- Turning platform of a robot vacuum's laser scanner, 300 rpm. 300,000 a year.
- Datum: its axis, at the lower face of a ball bearing, 25 bore × 7 high, whose inner ring is 28.8 across.
- Inside the hub: a bonded coil, 20.6 across, from z = 0 to 9.
- Belt: 1.5 mm O-ring at z = 11, from a pulley with a groove 17 across, 46 away, at 1,050 rpm.
- Range finder, 28 g: board at z = 14, screws (2.2 mm) at (±19, 8). Its light fork, 7 × 4.4, hangs through the platform at (25, 0).
- Hood: lower edge at z = 12.2, 63.3 inside. Its four screws (2.2 mm) lie on a radius of 25.5, at 45 degrees to the board, with seats at z = 30.9.
- The fixed base leaves a radius of 35, and reaches up to z = 7 round the bearing and 5 further out.

I mould it in PC-ABS, which shrinks little and evenly, so the belt's seat runs true to the hub.

The speeds ask for 1,050 / 300 = 3.5. At the belt's centre the pulley has a radius of 9.25 mm, so the rotor needs about 32.4 mm; a seat of 31.5 mm gives 32.25 mm. A flange of 33.5 mm forms the groove's lower side, and the hood's edge forms the upper one. The groove is then open when moulded and needs no slides.

The hub is 24.8 mm across at the top, with 0.2 mm for bonding into the bearing, and tapers below. A shoulder of 14 mm radius sits on the inner ring alone. The corner there has a radius of only 0.3 mm, so the ring can seat.

Inside, the hub clears the coil by a thin bond gap. Four slim posts, 5 mm thick at the top, carry the hood, and two short ones carry the range finder. A 7.6 × 5 mm opening lets its fork through. A low rim inside the hood's edge centres the hood.

The model, in FreeCAD:

```python
"""Lidar rotor. The datum, the bearing's lower face, lies at z = 57 here."""

import FreeCAD as App
import Part
from FreeCAD import Vector
from math import cos, radians, sin, tan


def polar(radius, angle, centre=(0, 0)):
    return centre[0] + radius * cos(radians(angle)), centre[1] + radius * sin(radians(angle))


def pairs(*spots):
    """Each spot and its mirror image on the other side."""
    return [(side * x, y) for x, y in spots for side in SIDES]


SIDES = (1, -1)  # left, right
DRAFT, PLAIN_WALL = 0.6, 3  # degrees; walls up to 3 high go without
RIB_COVE = 0.6
LEAD_IN = 0.4
PLAY = 0.2
SMALL_PILOT = 1.8
SMALL_BOSS = 5
HEAD_R = 33.2
BELT_R = 31.5
LIDAR_BEARING = 57
ROTOR_FLOOR = 65
FINDER_Z = 71
RIM_COVE = 0.8
BEARING_EDGE = 0.3  # radius of the 6805's edges, and the largest that its seats may have
HEAD_POSTS, HEAD_POST_TOP = [polar(25.5, 45 + 90 * k) for k in range(4)], 87.9
CODE_R = 25
FINDER_SCREWS = pairs((19, 8))


def outline(*corners):
    """A polygon of (radius, z) in the XZ plane; a corner's third number is its radius."""
    points = [Vector(corner[0], 0, corner[1]) for corner in corners]
    bends = []
    for i, corner in enumerate(corners):
        point = points[i]
        if len(corner) < 3:
            bends.append([point])
            continue
        radius = corner[2]
        back = (points[i - 1] - point).normalize()
        ahead = (points[(i + 1) % len(points)] - point).normalize()
        half = back.getAngle(ahead) / 2
        bends.append([point + back * (radius / tan(half)),
                      point + (back + ahead).normalize() * (radius / sin(half) - radius),
                      point + ahead * (radius / tan(half))])
    edges = []
    for i, bend in enumerate(bends):
        edges.append(Part.LineSegment(bends[i - 1][-1], bend[0]).toShape())
        if len(bend) == 3:
            edges.append(Part.Arc(*bend).toShape())
    return Part.Face(Part.Wire(edges))


def turned(*corners):
    """Revolves a profile of (radius, z) about the Z axis."""
    return outline(*corners).revolve(Vector(0, 0, 0), Vector(0, 0, 1), 360)


def bosses(spots, diameter, tip, root):
    """Round bosses of that diameter at the tip."""
    height = tip - root
    root_radius = diameter / 2 + height * tan(radians(DRAFT))
    return [Part.makeCone(root_radius, diameter / 2, height, Vector(x, y, root)) for x, y in spots]


def pilots(spots, diameter, mouth, end):
    """Drafted holes for thread-forming screws, no deeper than a core pin stands."""
    depth, slope = min(mouth - end, 7 * diameter), tan(radians(DRAFT))
    radius = diameter / 2 + PLAIN_WALL * slope
    holes = []
    for x, y in spots:
        hole = Part.makeCone(radius - (depth - LEAD_IN) * slope, radius, depth - LEAD_IN, Vector(x, y, mouth - depth))
        lead_in = Part.makeCone(radius, radius + LEAD_IN, LEAD_IN, Vector(x, y, mouth - LEAD_IN))
        holes.append(hole.fuse(lead_in))
    return holes


def make_lidar_rotor():
    """Its rim and the hood's edge make the belt's groove."""
    hub, floor = (25 - PLAY) / 2, ROTOR_FLOOR + 2  # journal for a 6805 bearing
    rotor = turned(
        (10.5, floor), (10.35, LIDAR_BEARING), (hub - 0.2, LIDAR_BEARING),
        (hub, LIDAR_BEARING + 7.2 - PLAIN_WALL), (hub, LIDAR_BEARING + 7, BEARING_EDGE),
        (14, LIDAR_BEARING + 7), (14.1, ROTOR_FLOOR, RIB_COVE),
        (HEAD_R + 0.3, ROTOR_FLOOR), (HEAD_R + 0.3, floor),
        (BELT_R, floor, RIM_COVE), (BELT_R, floor + 2), (BELT_R - 0.1, floor + 5),
        (BELT_R - 1.6, floor + 5), (BELT_R - 1.7, floor, RIM_COVE))
    rotor = rotor.multiFuse(bosses(HEAD_POSTS, SMALL_BOSS, HEAD_POST_TOP, floor - 1)
                            + bosses(FINDER_SCREWS, SMALL_BOSS, FINDER_Z, floor - 1)).removeSplitter()
    for hole in (pilots(HEAD_POSTS, SMALL_PILOT, HEAD_POST_TOP, floor + 2)
                 + pilots(FINDER_SCREWS, SMALL_PILOT, FINDER_Z, ROTOR_FLOOR)):
        rotor = rotor.cut(hole)
    rotor = rotor.cut(Part.makeBox(7.6, 5, floor - ROTOR_FLOOR, Vector(CODE_R - 7.6 / 2, -5 / 2, ROTOR_FLOOR)))  # for the light fork
    return rotor.removeSplitter()


result = make_lidar_rotor()
Part.show(result)
```
